This handle carries a shop vacuum and houses its power switch. Origin on the motor axis at the tank's rim; y to the rear, z up, mm.
- It stands on a domed cover whose centreline passes (y, z) = (−146, 58), (−114, 90), (−70, 112.5), (−10, 124.5), (60, 130) and (130, 138). Carried on past the cover's sides to x = ±105, the domed surface falls away from these points by 40, 37, 30, 22, 24 and 35 mm, square to the line.
- Three 4.2 × 16 screws come up through 2.5 mm seats at the bottom of 9.1 mm sockets in the cover; the seats' tops are at (±13, −103, 91) and (0, 61, 127).
- A snap-in rocker, cut-out 19.2 × 13, sits at (0, −101.5, 132.5), its face tilted 42° forward. It needs 20 mm behind it, plus push-on connectors. Leads rise at y = −81, through a hole in the cover with a kerb about 19 mm across and 3 mm high.
- A separate insert, screwed up at (0, −46, 153) and (0, 22, 157.3) with 2.9 × 6.5 screws, closes the grip's underside from y = −67 to 42.
- Four bare fingers pass under the grip.
- Pull at y = 0: 140 N daily, 450 N briefly.
- Live leads inside: V-0 flame rating.
- 200,000 a year.

With 450 N at y = 0, the single rear screw takes 450 × 103 / 164 = 283 N and each front one about 84 N. All three bosses are moulded with the arch, and webs tie the front pair to the walls.

I mould it in ABS V0 with 2.8 mm walls. The arch is a hollow channel open below, so the core draws straight down; thin gussets stiffen the rear bend. The switch recess's sides rise along the pull, so the mould halves meet in its cut-out and no slide is needed.

The front foot flares to about 60 mm and holds the switch. The panel is 2.3 mm thick, and its cut-out is 19.4 × 13. Behind it an oval well gives room for the connectors.

The grip is about 29 mm wide and 15 mm deep. It leaves about 25 mm above the cover: enough for bare fingers, tight for gloves. A rib inside backs the insert, since the fingers lift on that.

CAD program (FreeCAD, mm):

```python
"""Handle."""

import math
import FreeCAD as App
import Part
from FreeCAD import Vector

THIN = 2
RIB = 1.4
DRAFT, SLIGHT = 1, 0.6  # as a rule; on ribs and in bores
PILOT = 3.3
BOSS = 8.6
SMALL_L = 6.5
SMALL_PILOT = 2.3
DOME_HALF = 105
DOME = [(-180, -12, 40), (-166, 23, 40), (-146, 58, 40), (-114, 90, 37), (-70, 112.5, 30), (-10, 124.5, 22), (60, 130, 24), (130, 138, 35)]
HANDLE_HALF, HANDLE_WALL, HANDLE_GAP, PANEL_T = 27, 2.8, 0.15, 2.3
HANDLE = [(-123, 60, 18), (-120.5, 92, 18), (-114, 119, 11), (-101, 139, 7), (-80, 153, 6), (-45, 162, 6),
          (0, 166, 7), (38, 163, 7), (62, 153, 7), (73, 138, 7), (76, 112, 7), (78, 60, 7)]
HANDLE_SIDE = [(27.5, -130), (17.5, -20), (15, 85)]
OPENING = [(-93.5, 110), (-90, 128), (-78, 140), (-58, 146), (-25, 150), (18, 152), (43, 149), (56, 137)]
FRONT_FOOT, FOOT_TILT = (-90, 113), 33
FOOT = [(0, 21.5, 19, 34.5), (9, 29.5, 35, 57.5), (20, 30, 35, 58)]  # drop, half width, to the corner, to the tip
REAR_FOOT, REAR_FOOT_R, REAR_FLARE, REAR_TILT = (58.5, 132.7), 22, 11, 2.5
SWITCH_AT, SWITCH_TILT, SWITCH_CUT, PANEL_W, PANEL_L = (-101.5, 132.5), 42, (19.4, 13), 24, (-13, 25)
PAD, PAD_NOTCH, PAD_DEPTH = [(14.5, -77), (7.5, 40)], 7, 0.6
GRIP_TILT = 3.5
GRIP_Z = 156
GRIP_H = 4.5
GRIP_WALL = 1.8
GRIP_BOSSES = [(0, -46, 153), (0, 22, 157.3)]
HANDLE_BOSSES = [(-13, -103, 91, 35), (13, -103, 91, 35), (0, 61, 127, 23.5)]  # x, y, seat, depth of hole
SWITCH_WELL_Y = -88
SWITCH_WELL = (39, 28)
HANDLE_SEAT = 8
X_AXIS, Z_AXIS = Vector(1, 0, 0), Vector(0, 0, 1)
SWITCH = App.Placement(Vector(0, *SWITCH_AT), App.Rotation(X_AXIS, SWITCH_TILT) * App.Rotation(Z_AXIS, 90))
INSERT = App.Placement(Vector(0, 0, GRIP_Z), App.Rotation(X_AXIS, GRIP_TILT))


def tan(angle):
    return math.tan(math.radians(angle))


def outline(*runs):
    """A wire of runs of points: two for a line, three for an arc."""
    edges = []
    for run in runs:
        points = [Vector(*p) for p in run]
        curve = Part.Arc(*points) if len(points) == 3 else Part.LineSegment(*points)
        edges.append(curve.toShape())
    return Part.Wire(edges)


def across(wire, half):
    """A solid of an outline in the middle plane, reaching half to each side."""
    return Part.Face(wire.translated(Vector(-half, 0, 0))).extrude(Vector(2 * half, 0, 0))


def post(d, z0, z1, at, draft=SLIGHT):
    """A drafted round: d across at z0, wider toward z1."""
    h = z1 - z0
    foot = Vector(*at, z0)
    cone = Part.makeCone(d / 2, d / 2 + h * tan(draft), h, foot)
    # the seam faces forward, into the webs and walls
    return cone.rotated(foot, Z_AXIS, -90)


def pilot(mouth, end, at, d=PILOT):
    """The cored hole for a thread-forming screw: d across where the thread grips."""
    return post(d + 0.14, mouth, end, at, -SLIGHT)


def block(w, l, z0, z1, at):
    """A drafted box: w x l at z0, wider toward z1."""
    grow = 2 * (z1 - z0) * tan(SLIGHT)
    x, y = at
    wires = []
    for z, g in ((z0, 0), (z1, grow)):
        dx, dy = (w + g) / 2, (l + g) / 2
        corners = [(-dx, -dy), (dx, -dy), (dx, dy), (-dx, dy), (-dx, -dy)]
        wires.append(Part.makePolygon([Vector(x + i, y + j, z) for i, j in corners]))
    return Part.makeLoft(wires, True, True)


def over(plane, lift=0):
    """All that lies above a plane."""
    box = Part.makeBox(800, 800, 400, Vector(-400, -400, lift))
    box.Placement = plane
    return box


def arch_outline(inset, z):
    """The arch's outline from above, drawn in by inset."""
    side = Part.Circle(*[Vector(x, y, z) for x, y in HANDLE_SIDE])
    centre, radius = side.Center, side.Radius + inset
    (_, y0), (_, y1), (_, y2) = HANDLE_SIDE
    right = [(centre.x - math.sqrt(radius**2 - (y - centre.y)**2), y, z) for y in (y0 + inset, y1, y2 - inset)]
    left = [(-x, y, z) for x, y, z in right]
    return outline((left[0], right[0]), right, (right[2], left[2]), left[::-1])


def crown(rows, half, sink=0):
    """A solid under a line of (y, z, fall), whose back falls away to each side."""
    wires = []
    for x in (-half, 0, half):
        line = [Vector(x, y, z) + Vector(0, b[1] - a[1], a[0] - b[0]).normalize() * (sink + fall * bool(x))
                for a, (y, z, fall), b in zip([rows[0], *rows], rows, [*rows[1:], rows[-1]])]
        base = [line[-1], Vector(x, line[-1].y, -60), Vector(x, line[0].y, -60), line[0]]
        back = Part.BSplineCurve()
        back.interpolate(line)
        wires.append(Part.Wire([back.toShape(), *Part.makePolygon(base).Edges]))
    return Part.makeLoft(wires, True, False, False, 8)


def clamped_spline(points, start, end):
    """A cubic spline through points, with set derivatives at its two ends."""
    knots = [0.0]
    for a, b in zip(points, points[1:]):
        knots.append(knots[-1] + a.distanceToPoint(b))
    poles = [
        points[0],
        points[0] + start * ((knots[1] - knots[0]) / 3),
        *points[1:-1],
        points[-1] - end * ((knots[-1] - knots[-2]) / 3),
        points[-1],
    ]
    curve = Part.BSplineCurve()
    curve.buildFromPolesMultsKnots(poles, [4, *[1] * (len(points) - 2), 4], knots, False, 3)
    # pull the inner poles until the curve runs through the points
    for _ in range(100):
        for i, (point, knot) in enumerate(zip(points[1:-1], knots[1:-1]), 3):
            curve.setPole(i, curve.getPole(i) + point - curve.value(knot))
    return curve


def handle_skin(inset):
    """The handle's arch on its two flared feet, or with an inset the room in it."""
    arch = Part.makeLoft([arch_outline(inset + 0.6, 70), arch_outline(inset + 0.6 + 100 * tan(1.5), 170)], True, True)
    skin = arch.common(crown(HANDLE, HANDLE_HALF, inset))
    if not inset:
        skin = skin.makeFillet(3, [e for e in skin.Edges if e.CenterOfMass.z > 100])

    feet = []
    for drop, half, corner, tip in FOOT:
        x = half - 0.9 * inset
        foot = outline(
            ((-0.9 * x, -corner), (0, inset - tip), (0.9 * x, -corner)),
            ((0.9 * x, -corner), (x, 5)),
            ((x, 5), (-x, 5)),
            ((-x, 5), (-0.9 * x, -corner)),
        )
        foot.Placement = App.Placement(
            Vector(0, FRONT_FOOT[0], FRONT_FOOT[1] - drop - 0.6 * inset), App.Rotation(X_AXIS, FOOT_TILT))
        feet.append(foot)

    # the rear foot, a cove all round
    cove = Part.makeTorus(REAR_FOOT_R + 0.5, REAR_FLARE + inset, Vector(0, 0, REAR_FLARE))
    heel = Part.makeCone(REAR_FOOT_R - inset + 0.1, REAR_FOOT_R - inset - 0.1, REAR_FLARE + 6, Vector(0, 0, -8))
    heel = (
        heel.cut(cove)
        .rotated(Vector(0, 0, 0), Z_AXIS, -90)  # the seam goes where the opening is
        .rotated(Vector(0, 0, 0), X_AXIS, REAR_TILT)
        .translated(Vector(0, *REAR_FOOT))
    )
    return skin.fuse(Part.makeLoft(feet, True, True)).fuse(heel)


def opening():
    """The hand's way under the arch."""
    (y0, z0), (y1, z1) = OPENING[0], OPENING[-1]
    points = [Vector(0, y, z) for y, z in OPENING]
    top = clamped_spline(points, Vector(0, 0.05, 1).normalize(), Vector(0, 0.3, -1).normalize())
    base = Part.makePolygon([
        points[-1],
        Vector(0, y1 + (z1 - 40) * tan(DRAFT), 40),
        Vector(0, y0 - (z0 - 40) * tan(DRAFT), 40),
        points[0],
    ])
    return across(Part.Wire([top.toShape(), *base.Edges]), 100)


def between_legs(wall, draft):
    """The room between the handle's two cross walls, or with a wall the room that they take too."""
    (y0, z0), (y1, z1) = OPENING[0], OPENING[-1]
    points = [Vector(0, y + s * (wall + (z - at) * tan(draft)), z)
              for y, at, s, z in ((y0, z0, -1, 50), (y1, z1, 1, 50), (y1, z1, 1, 175), (y0, z0, -1, 175))]
    return across(Part.makePolygon([*points, points[0]]), 50)


def switch_panel(wall=0):
    """The flat, round-topped recess for the switch; its sides rise along the mould's pull."""
    wires = []
    for rise, grow in ((0, 2 * wall), (20, 2 * wall + 2)):
        x0, x1, y = PANEL_L[0] - grow / 2, PANEL_L[1] + grow / 2, (PANEL_W + grow) / 2
        r = y - 1
        k = r * (1 - math.sqrt(0.5))
        wire = outline(
            ((x0, -y), (x1 - r, -y)),
            ((x1 - r, -y), (x1 - k, k - y), (x1, r - y)),
            ((x1, r - y), (x1, y - r)),
            ((x1, y - r), (x1 - k, y - k), (x1 - r, y)),
            ((x1 - r, y), (x0, y)),
            ((x0, y), (x0, -y)),
        )
        wire.Placement = SWITCH
        wires.append(wire.translated(Vector(0, 0, rise - wall / math.cos(math.radians(SWITCH_TILT)))))
    return Part.makeLoft(wires, True)


def shaft(grow, draft):
    """The drafted oval well behind the switch."""
    low, high = 2 * grow, 2 * (grow + 80 * tan(draft))
    length, width = SWITCH_WELL
    y0, y1 = SWITCH_WELL_Y - (length - width) / 2, SWITCH_WELL_Y + (length - width) / 2
    wires = []
    for z, g in ((90, low), (170, high)):
        r = (width + g) / 2
        wires.append(outline(
            ((r, y0, z), (r, y1, z)),
            ((r, y1, z), (0, y1 + r, z), (-r, y1, z)),
            ((-r, y1, z), (-r, y0, z)),
            ((-r, y0, z), (0, y0 - r, z), (r, y0, z)),
        ))
    return Part.makeLoft(wires, True, True)


def make_handle():
    front, rear = OPENING[0][0], OPENING[-1][0]
    room = handle_skin(HANDLE_WALL).cut(switch_panel(PANEL_T))
    within = crown(HANDLE, HANDLE_HALF, HANDLE_WALL / 2).cut(switch_panel(1))

    # shallow thumb panel along the top
    (x0, y0), (x1, y1) = PAD
    pad = outline(
        ((-x0, y0, 140), (0, y0 + PAD_NOTCH, 140), (x0, y0, 140)),
        ((x0, y0, 140), (x1, y1, 140)),
        ((x1, y1, 140), (-x1, y1, 140)),
        ((-x1, y1, 140), (-x0, y0, 140)),
    )
    pad = Part.Face(pad).extrude(Vector(0, 0, 40)).cut(crown(HANDLE, HANDLE_HALF, PAD_DEPTH))

    ribs = (
        block(1.2, 100, 130, 171, (-5, rear))
        .fuse(block(1.2, 100, 130, 171, (0, rear)))
        .fuse(block(1.2, 100, 130, 171, (5, rear)))
    )
    z = OPENING[-1][1] - 0.5
    gussets = across(outline(
        ((0, rear + 0.5, z), (0, rear - 3, 146), (0, rear - 9, 153)),
        ((0, rear - 9, 153), (0, rear - 9.5, 170)),
        ((0, rear - 9.5, 170), (0, rear + 0.5, 170)),
        ((0, rear + 0.5, 170), (0, rear + 0.5, z)),
    ), 20).common(ribs)

    # they tie the front bosses to the walls and back the grip insert
    (_, y0, z0), (_, y1, _) = GRIP_BOSSES
    webs = block(RIB, y1 - y0 - 12, z0 - 4, 170, (0, (y0 + y1) / 2)).common(over(INSERT, GRIP_WALL - GRIP_H))
    for x, y, z, _ in HANDLE_BOSSES[:2]:
        top = z + HANDLE_SEAT
        webs = (
            webs.fuse(block(14, RIB, top, 150, (x + math.copysign(7, x), y)))
            .fuse(block(RIB, 20, top, 150, (x, y - 10)))
            .fuse(post(BOSS + 0.3, top, 150, (x, y)))
        )
    webs = webs.common(handle_skin(HANDLE_WALL / 2))

    handle = handle_skin(0).cut(opening()).cut(pad).cut(switch_panel())
    handle = handle.cut(room.common(between_legs(0, -DRAFT)))
    # room for the push-on receptacles on the switch's tabs
    handle = handle.fuse(shaft(0, SLIGHT).common(within).common(block(100, 30, 80, 175, (0, front + 14))))
    handle = handle.cut(room.cut(between_legs(THIN, SLIGHT).cut(shaft(-THIN, -SLIGHT))))
    handle = handle.fuse(gussets.common(within)).fuse(webs.common(within))
    handle = handle.cut(crown(DOME, DOME_HALF, -HANDLE_GAP))
    for x, y, z, deep in HANDLE_BOSSES:
        handle = handle.fuse(post(BOSS - 0.2, z, 170, (x, y)).common(within))
        handle = handle.cut(pilot(z, z + deep, (x, y)))
    for x, y, z in GRIP_BOSSES:
        handle = handle.fuse(post(6, z, 170, (x, y)).common(within))
        handle = handle.cut(pilot(z, z + SMALL_L - 1, (x, y), SMALL_PILOT))

    l, w = SWITCH_CUT
    hole = Part.makeBox(l, w, PANEL_T + 0.5, Vector(-l / 2, -w / 2, -PANEL_T - 0.5))
    hole.Placement = SWITCH
    return handle.cut(hole).removeSplitter()


result = make_handle()
Part.show(result)
```
